Two upright walls hold the tilting camera in the nose of a racing quadcopter. Datum: middle of the wall's foot, x aft, y up, in mm.

- It stands between two plates 35 apart. The lower is 2 thick, the upper 1.5.
- Both plates have slots for it, 7.6 x 1.7 with round ends, at x ±12.3.
- Columns 5 across stand almost in line with it at x ±22.5.
- A soft pivot bush, 6.25 across, sits at (3, 26) and needs a squeeze of 0.25.
- Another type of camera is held by an M2 screw at (-5.7, 14.3).
- Load: a 12 g camera at 8 g, shared by two walls.
- No separate fasteners to the plates, and no rattle.
- 6,000 a year.

The slots are 1.7 mm wide, so I rout the cheek from 1.5 mm phenolic laminate with 0.2 mm of play. The load is about 1 N for the pair, which this sheet carries easily.

Two tabs below and two above drop into the slots, and the plates trap them. They are 6.3 mm wide, so their square corners clear the round slot ends. The lower ones are 1.8 mm long and stay inside the plate. Small round reliefs beside each tab let the shoulders sit flat.

Between the shoulders the cheek is 35.04 mm high, so the plates nip it by 0.04 mm. Routing scatter can use that up, so the height needs checking. A length of 39 mm leaves 0.5 mm to each column.

The pivot hole is 6 mm and the M2 hole 2.2 mm. Hollow front and rear edges and an arch in the foot save weight.

The model, in build123d:

```python
"""Camera cheek."""

from build123d import *

BOTTOM_T = 2
THIN_T = 1.5  # top plate and cheeks
M2_CLEAR = 2.2
LEAD_IN = 0.3
PLAY = 0.2  # between routed pieces
STANDOFF_L = 35
TAB_PITCH = 24.6
TAB_W = 6.3  # its corners stand 0.2 off the slot's round ends
RELIEF_R = 0.9  # lets a square shoulder seat beside a routed corner
CHEEK_NIP = 0.04  # the top plate's screws squeeze the cheeks, so that they don't rattle in their slots
CHEEK_HALF, CHEEK_H = 19.5, STANDOFF_L + CHEEK_NIP
CHEEK_FRONT = [(-CHEEK_HALF, 31.1, 1.5), (-8.8, 23.3, 4), (-12.2, 15.1, 8), (-11.3, 10.4, 3), (-CHEEK_HALF, 3.6, 1.5)]
CHEEK_REAR = [(CHEEK_HALF, 2.5, 1.5), (8.7, 18.3, 3), (CHEEK_HALF, 31.1, 1.5)]
ARCH_X, ARCH_W, ARCH_H = -1, 9.2, 11.3
CASE_SCREW = (-5.7, 14.3)  # M2 side screw of a camera up to 22 high, which takes the place of the one hung in the pivot bushes
PIVOT, PIVOT_D = (3, 26), 6  # takes the pivot bush


def pair(x, y):
    return [(x, y), (-x, y)]


def rounded(corners):
    """A polygon of corners (x, y, radius)."""
    with BuildSketch() as face:
        Polygon(*[(x, y) for x, y, _ in corners], align=None)
        for x, y, radius in corners:
            if radius:
                fillet(face.vertices().sort_by_distance((x, y, 0))[0], radius)
    return face.sketch


outline = [(CHEEK_HALF, CHEEK_H, 0), (-CHEEK_HALF, CHEEK_H, 0), *CHEEK_FRONT, (-CHEEK_HALF, 0, 0), (CHEEK_HALF, 0, 0), *CHEEK_REAR]
tabs = (-TAB_PITCH / 2, TAB_PITCH / 2)
with BuildPart() as cheek:
    extrude(rounded(outline), amount=THIN_T)
    with BuildSketch() as tongues:
        with Locations(*[(x, CHEEK_H) for x in tabs]):
            Rectangle(TAB_W, THIN_T, align=(Align.CENTER, Align.MIN))
        with Locations(*[(x, 0) for x in tabs]):
            Rectangle(TAB_W, BOTTOM_T - PLAY, align=(Align.CENTER, Align.MAX))
        ends = tongues.vertices().group_by(Axis.Y)
        chamfer(ends[0] + ends[-1], LEAD_IN)
    extrude(amount=THIN_T)
    with BuildSketch():
        with Locations(*[(x, y) for x in tabs for y in (0, CHEEK_H)]):
            with Locations(*pair(TAB_W / 2 + RELIEF_R, 0)):
                Circle(RELIEF_R)
        with Locations((ARCH_X, 0)):
            SlotOverall(2 * ARCH_H, ARCH_W, rotation=90)
    extrude(amount=THIN_T, mode=Mode.SUBTRACT)
    with Locations(PIVOT):
        Hole(PIVOT_D / 2)
    with Locations(CASE_SCREW):
        Hole(M2_CLEAR / 2)

result = cheek.part
```
